Fourteen joints in a mower's deck lift and dozer gear use the same removable pin, which makes 4,200 a year.

- Every joint is a fork 32 wide outside, with cheeks 5 thick and 22 between them. The holes are 10.1.
- The part between the cheeks has a 10 mm bore. In the most loaded joint it is an actuator's eye, 20 wide.
- Highest load: 6,600 N across the pin, steady, when the dozer pushes at its lowest position.
- The joints swing by up to 45°, slowly.
- A dealer must be able to take the pin out with hand tools; there is room to draw it to one side only.
- Past the fork's far face, 5 mm is free for the pin's end.
- Rain, mud and washing down.

At this number the pin should come complete off a bar lathe, so I use free-cutting steel 11SMnPb30, zinc plated. The shank is 9.96 mm, which leaves room for the plating in a 10 mm bore.

Shear is low: 6,600 N over two sections of 78 mm² is 42 MPa. Bending decides. With the load spread over the 20 mm eye and the cheeks' middles 27 mm apart, the moment is 3,300 × 8.5 = 28 N m. On a section modulus of 97 mm³ that gives 289 MPa, against about 375 for cold-drawn bar. That is enough for a steady load, but not generous.

A 16 mm head, 3 mm thick, stops the pin at one side. At the other, a groove 8 mm in diameter takes a spring clip that pushes on from the side. The groove starts 0.8 mm past the 32 mm grip, so the joint stays free and the notch lies outside the bending. The end stands out 4.2 mm, and its edge is bevelled to find the holes.

CAD program (build123d, mm):

```python
"""Link pin."""

from build123d import *

CRANK_T = 5
CRANK_GAP = 22
CLIP_GROOVE = 1.1
PIN_D = 9.96
PIN_GRIP = CRANK_GAP + 2 * CRANK_T
PIN_PLAY = 0.8


def half_section(*points):
    """The (r, z) outline of a round piece, to be revolved about z."""
    with BuildSketch(Plane.XZ) as section:
        Polygon(*points, align=None)
    return section.sketch


grip = PIN_GRIP

r, clip = PIN_D / 2, -grip - PIN_PLAY
with BuildPart() as pin:
    revolve(half_section((0, 3), (7.5, 3), (8, 2.5), (8, 0), (r, 0), (r, clip), (4, clip), (4, clip - CLIP_GROOVE), (r, clip - CLIP_GROOVE), (r, clip - 2.9), (r - 0.5, clip - 3.4), (0, clip - 3.4)))

result = pin.part
```
